- Closes the back of an engine compartment, right in front of the operator's platform.
- Datum: the frame's rear top edge, and the machine's middle.
- Fits between two side panels 877.6 mm apart. Their M5 screws enter 18 mm ahead of the rear face, at heights of 35 and 335 mm. The console starts 366 mm up.
- Carries a battery door, 340 by 306 mm with 10 mm corners, from 62 to 402 mm left of the middle, lower edge at 27 mm. It is hinged on its outer edge.
- A 46 mm fuel neck with a grommet for a 56 mm hole passes 342 mm right of the middle, 250 mm up. A filler elbow with a 60 mm cap is screwed into it from outside.
- The engine needs at least 0.025 m² of air openings here, none wider than 12 mm.
- Boots, hosing, vibration.
- 150 a year.

Boots will dent this panel, so it has to come off alone. It is a tray of 1.2 mm DC01, laser-cut and bent, with a 34 mm flange along each side. The flanges lie against the side panels and hold pressed-in M5 nuts, so all four screws come out from outside. They also stiffen a face that is nearly half openings. The filler elbow can't pass the panel's hole, so it is unscrewed from the fuel neck before the panel comes off.

The panel runs from 2 to 365 mm above the frame. Its door opening is 2 mm larger than the door all round, with 12 mm corners to match, and leaves a 35 mm strip at the edge for the hinges.

Between door and fuel neck stand two rows of 14 slots, each 10 by 118 mm. Together they open 0.032 m². The fuel neck has its 56 mm hole. All of this is cut in the same laser pass, and the panel is painted white.

The part in CadQuery (millimetres):

```python
"""Rear panel, in the machine's coordinates: X points forward, Y to the left and Z up from the floor.
The frame's rear top edge, from which the brief measures, lies at x = -1138, z = 600."""

import cadquery as cq

TIN = 1.2  # body panels
BODY_Y = 440
TAIL_TOP = 600
BODY_REAR = -1140
SEAM_Z = 965
DOOR_GAP = 2
DOOR_Y, DOOR_Z = (62, 402), (627, 933)  # at the battery
TAIL_SCREWS = ((-1122, 635), (-1122, 935))
CLINCH_HOLE = 6.4
FUEL_AT = (-880, -342)
FUEL_NECK_Z = 850
FUEL_NECK_HOLE = 56


def crosswise(x, y=0, z=0):
    return cq.Workplane("YZ", origin=(x, y, z))


def breathers(ys):
    """The engine breathes through these slots."""
    centres = [(y, low + 118 / 2) for y in ys for low in (650, 792)]
    return crosswise(BODY_REAR).pushPoints(centres).slot2D(118, 10, 90).extrude(TIN)


y, z = BODY_Y - TIN, (TAIL_TOP + 2, SEAM_Z)
height = z[1] - z[0]

inside = (
    cq.Workplane("XY", origin=(BODY_REAR + TIN, 0, z[0]))
    .box(34 - TIN, 2 * (y - TIN), height, centered=(False, True, False))
    .edges("|Z and <X")
    .fillet(TIN)
)
panel = (
    cq.Workplane("XY", origin=(BODY_REAR, 0, z[0]))
    .box(34, 2 * y, height, centered=(False, True, False))
    .edges("|Z and <X")
    .fillet(2 * TIN)
    .cut(inside)
)

screws = cq.Workplane("XZ").pushPoints(TAIL_SCREWS).circle(CLINCH_HOLE / 2).extrude(BODY_Y, both=True)
fuel_neck = crosswise(BODY_REAR, FUEL_AT[1], FUEL_NECK_Z).circle(FUEL_NECK_HOLE / 2).extrude(5, both=True)
door = (
    crosswise(BODY_REAR, sum(DOOR_Y) / 2, sum(DOOR_Z) / 2)
    .rect(DOOR_Y[1] - DOOR_Y[0] + 2 * DOOR_GAP, DOOR_Z[1] - DOOR_Z[0] + 2 * DOOR_GAP)
    .extrude(TIN)
    .edges("|X")
    .fillet(10 + DOOR_GAP)
)

result = panel.cut(screws).cut(fuel_neck).cut(door).cut(breathers(range(-240, 21, 20)))
```
